Datum: the upright motor's axis and the machined face round it. Forward is toward the robot's shoulder.

- Keep sawdust and splashing water off a servo motor that stands behind a robot's shoulder.
- Motor: 180 mm square, reaching 155 mm above the face. Its cable socket stands out on the left, to 104 mm from the axis.
- The opening in the face runs from 119 mm behind the axis to 99 mm ahead, and 124 mm to each side.
- Four M6 threads: 80 mm behind and 40 mm ahead of the axis, 140 mm to each side. A rubber gasket, 0.8 mm thick when squeezed, lies on the face.
- The robot's arm swings past the left side, 137 mm from the axis. It stays more than 15 mm above the face. A hatch lid on the arm stands out to 132 mm from the axis, and the lid's screw heads to 128 mm. Beside the motor, these heads come down to about 120 mm above the face.
- The face ends 108 mm ahead of the axis, at a step up to 5 mm high. The shoulder's wall rises just beyond it.
- It gets knocked in transport, and comes off for service.
- 1,000 a year.

The screws lie 140 mm out, yet the arm passes at 137. So the cover has a wide, low flange and a narrower box. The flange is 300 mm wide and ends 9.5 mm above the face, under the arm's path. The box is 248 mm wide and leaves the arm's plain side 13 mm, and the heads of the hatch screws 6.5 mm at the end of the backward swing. A 260 mm box would leave those heads only 0.5 mm. A sand casting varies by more than that, so they could strike it. The flange's front edge lies 105 mm ahead of the axis, 3 mm from the step. At 107 mm it would have only 1 mm, and a casting on the large side would not seat. The box's front wall stands 1 mm behind that edge. Inside, the walls still clear the motor's front by at least 5.6 mm and its cable socket by at least 11.6 mm.

I cast it in A356 on a sand core, with 5 mm walls that stand knocks better than thin sheet. The box has 1.2° of draft and 12 mm edge radii outside.

The roof falls 7° toward the shoulder and has sloping facets on all four sides, so water runs off. It tops out about 305 mm above the face.

Only the rim and the screw seats are machined. The seats lie close to the box's wall, so a 46 mm cutter reaches them from the flange's edge and leaves shallow scallops. Four 6.6 mm holes finish it.

CAD program (CadQuery, mm):

```python
"""Motor 1 cover. The motor's axis stands at x = -165, y = 0, and the machined face lies at z = 490; +x is forward, +y left."""

import math
import cadquery as cq

DRAFT, STOCK = 1.2, 3
COVER_WALL = 5
COVER_FLANGE = 8
SEAT_SKIN = 1.5
CLEARANCE = {6: 6.6}
GASKET_GAP = 0.8


def sin(angle):
    return math.sin(math.radians(angle))


def cos(angle):
    return math.cos(math.radians(angle))


TUB_X, TUB_HALF, TUB_Z, COVER_1_HALF = (-312, -58), 150, 490, 124  # the box is narrow enough for the arm's hatch screws to pass
COVER_1_FRONT = TUB_X[1] - 2  # the flange's as-cast front edge, 3 short of the step
COVER_1_TOP, COVER_1_FALL = 800, 7  # the roof's height over the rear wall, and its slope toward the shoulder
COVER_1_FACETS = {"side": (706, 24), "rear": (752, 38), "front": (735, 35)}  # where each starts, and how far it leans in
COVER_1_MIDDLE = (TUB_X[0] + COVER_1_FRONT) / 2
COVER_1_SEAT = TUB_Z + COVER_FLANGE


def clipped(half_u, half_v, corner):
    """A rectangle with its corners cut off."""
    half = [(half_u, half_v - corner), (half_u - corner, half_v), (corner - half_u, half_v), (-half_u, half_v - corner)]
    return half + [(u, -v) for u, v in reversed(half)]


def motor_1_core(edge):
    """The box under a hipped roof, which falls toward the shoulder, with every face set in by edge."""
    x0, x1, half = TUB_X[0] + 1, COVER_1_FRONT - 1, COVER_1_HALF
    bottom, high = TUB_Z - STOCK - 2, COVER_1_TOP + 10
    (side_z, side), (rear_z, rear), (front_z, front) = COVER_1_FACETS.values()
    facets = [
        ((x0 + 5, 0, rear_z), (-cos(rear), 0, sin(rear))),
        ((x1 - 5, 0, front_z), (cos(front), 0, sin(front))),
        ((x0, 0, COVER_1_TOP), (sin(COVER_1_FALL), 0, cos(COVER_1_FALL))),
        *(((0, s * (half - 5), side_z), (0, s * cos(side), sin(side))) for s in (-1, 1)),
    ]
    core = (
        cq.Workplane("XY", origin=(COVER_1_MIDDLE, 0, bottom))
        .polyline(clipped((x1 - x0) / 2 - edge, half - edge, 18))
        .close()
        .extrude(high - bottom, taper=DRAFT)
    )
    for point, normal in facets:
        above = cq.Workplane(cq.Plane(origin=point, normal=normal)).workplane(offset=-edge).rect(1000, 1000).extrude(500)
        core = core.cut(above)
    return core


def motor_1_dome(wall=0):
    """The core grown back to size, with rounded edges."""
    edge = 12
    core = motor_1_core(edge)
    return core.shell(edge - wall).union(core)


flange = (
    cq.Workplane("XY", origin=(COVER_1_MIDDLE, 0, TUB_Z - STOCK))
    .placeSketch(cq.Sketch().rect(COVER_1_FRONT - TUB_X[0], 2 * TUB_HALF).vertices().fillet(36))
    .extrude(STOCK + COVER_FLANGE + SEAT_SKIN, taper=2)
)

rim = cq.Workplane("XY", origin=(COVER_1_MIDDLE, 0, TUB_Z + GASKET_GAP)).rect(300, 350).extrude(-40)

# Screw seats on the back of the flange, cut by a side cutter that reaches round its rim
screw_seats = (
    cq.Workplane("XY", origin=(-185, 0, COVER_1_SEAT))
    .rarray(120, 2 * (TUB_HALF + 6), 2, 2)
    .circle(46 / 2)
    .extrude(SEAT_SKIN + 1)
)

screw_holes = (
    cq.Workplane("XY", origin=(-185, 0, COVER_1_SEAT + 1))
    .rarray(120, 280, 2, 2)
    .circle(CLEARANCE[6] / 2)
    .extrude(-(COVER_FLANGE + 2))
)

result = (
    motor_1_dome()
    .union(flange)
    .cut(motor_1_dome(COVER_WALL))
    .cut(rim)
    .cut(screw_seats)
    .cut(screw_holes)
)
```
